A round basket is lifted in and out of a steam steriliser by two handles; this is one of them.
- The basket is 304 sheet, 1 mm thick and 318 mm inside. A 6 mm wire hoop runs inside its rim, flush with the top.
- A second basket stands on that rim, so nothing may rise above it.
- The basket slides into a 340 mm bore, so nothing may stand outside its wall.
- Glassware stands underneath: keep at least 185 mm free above the basket's floor, whose upper face is 204 mm below the rim.
- Four gloved fingers must fit.
- Load: 90 N upward on each handle.
- Saturated steam at 134 °C, six cycles a day.
- 6,000 a year.

With no room above the rim or outside the wall, the handle has to reach inward. It is one piece of 6 mm 304 wire, bent into a U that lies flat just under the hoop, with both ends turned down the wall for welding. The bends have a 12 mm centreline radius, two wire diameters.

The sides are 126 mm apart, which leaves 120 mm for the fingers, and the grip stands 42 mm clear of the hoop. Its underside is 192 mm above the basket's floor, so the glassware fits beneath.

The grip lies 34.7 mm inside the turned-down ends. The 90 N therefore puts 1,560 N mm into each side, or 74 MPa in 6 mm wire. In 4 mm wire it would be about 250 MPa, and the handle would stay bent. The ends run down 36 mm, of which 24 mm is straight and touches the wall.

CAD program (CadQuery, mm):

```python
"""Basket handle. The z axis is the basket's own, upward; z = 0 is the grip's centreline, 9 mm below the rim."""

from math import sqrt
import cadquery as cq

SHEET = 1
BASKET_D = 320
BASKET_WIRE = 6
GRIP_W = 126
GRIP_X = 108
GRIP_LEG = 36
GRIP_BEND = 12
BASKET_IN = BASKET_D - 2 * SHEET
HOOP_R = (BASKET_IN - BASKET_WIRE) / 2
GRIP_END = sqrt(HOOP_R ** 2 - (GRIP_W / 2) ** 2)
GRIP_SIDE = [(GRIP_END, -GRIP_W / 2, -GRIP_LEG), (GRIP_END, -GRIP_W / 2, 0), (GRIP_X, -GRIP_W / 2, 0)]
GRIP_PATH = [*GRIP_SIDE, *[(x, -y, z) for x, y, z in GRIP_SIDE[::-1]]]

path = cq.Wire.makePolygon([cq.Vector(*p) for p in GRIP_PATH]).fillet(GRIP_BEND)

result = cq.Workplane("XY", origin=GRIP_PATH[0]).circle(BASKET_WIRE / 2).sweep(path)
```
